The lamp module under our process chamber needs a cover below its 230 V wiring. It must be earthed, and taking it off must open a safety switch.

Zero is the underside of the round lamp housing, on its axis, z up. The housing has a spigot 231.6 mm across from z = 0 to 8, then a shoulder 236 mm across. Three M3 threads enter the spigot radially at z = 4, at 100°, 220° and 340°.

Live screw heads reach down to z = -10.7, up to 86 mm from the axis. The switch's plunger points down, 108 mm from the axis at 180°, and counts as pressed when its tip is held at z = -14.

Six M4 socket screws, 112 mm from the axis at 30° and every 60° on, hold the whole module up. A 3 mm hexagon key must reach them from below with the cover on. Yearly quantity 150.

A round, shallow cover in this number suits spinning: it needs one mandrel, not a pair of press tools, and gives a pan without seams. 3003-H14 at 2 mm forms easily.

The pan is 236 mm across, flush with the housing's shoulder, and 232 mm inside, so it slips over the spigot with 0.2 mm to spare all round. It is 24 mm high. With the rim against the shoulder, the floor's inner face stands at z = -14, where it holds the switch's plunger pressed and stays 3.3 mm below the live screw heads.

Three 3.4 mm holes in the wall take the M3 screws. The pan is anodised black, so toothed washers under the screw heads bite through the oxide, which would insulate it from the earthed housing.

Six 4.5 mm holes in the floor pass the 3 mm key, which measures 3.5 mm over its corners, and are too small for a finger. The outer corner is rounded to 5 mm.

CAD program (OpenSCAD, mm):

```openscad
// Lamp pan. Zero is the pan's underside, 16 mm below the lamp housing's.
// REFLECTOR_Z (the housing's underside) and PAN_SCREW_Z count from the chamber's underside, which lies BODY_Z above zero.

$fn = 96;

BODY_Z = 76;  // the lamp module's height
CLEAR_3 = 3.4;
LAMP_R = 118;
LAMP_SCREW_R = 112;
REFLECTOR_Z = -60;
PAN_T = 2;
PAN_LAP = 8;
PAN_CORNER = 5;
REFLECTOR_ANGLES = [30:60:330];
KEY_HOLE = 4.5;
PAN_SCREW_Z = -56;
PAN_ANGLES = [100, 220, 340];

rim = BODY_Z + REFLECTOR_Z + PAN_LAP;
eps = 0.01;

// Points on the pan's rounded corner, from angle a0 to a1.
function corner(r, a0, a1, steps = 24) = [
    for (i = [0:steps])
        let (a = a0 + (a1 - a0) * i / steps)
        [LAMP_R - PAN_CORNER + r * cos(a), PAN_CORNER + r * sin(a)]
];

module shell() {
    rotate_extrude($fn = 360)
        polygon(concat(
            [[0, 0]],
            corner(PAN_CORNER, -90, 0),
            [[LAMP_R, rim], [LAMP_R - PAN_T, rim]],
            corner(PAN_CORNER - PAN_T, 0, -90),
            [[0, PAN_T]]
        ));
}

difference() {
    shell();

    for (angle = PAN_ANGLES)
        rotate([0, 0, angle])
            translate([LAMP_R + eps, 0, BODY_Z + PAN_SCREW_Z])
                rotate([0, -90, 0])
                    cylinder(d = CLEAR_3, h = 2 * PAN_T + eps);

    // the module's screws are undone with the pan on
    for (angle = REFLECTOR_ANGLES)
        rotate([0, 0, angle])
            translate([LAMP_SCREW_R, 0, -eps])
                cylinder(d = KEY_HOLE, h = PAN_CORNER + eps);
}
```
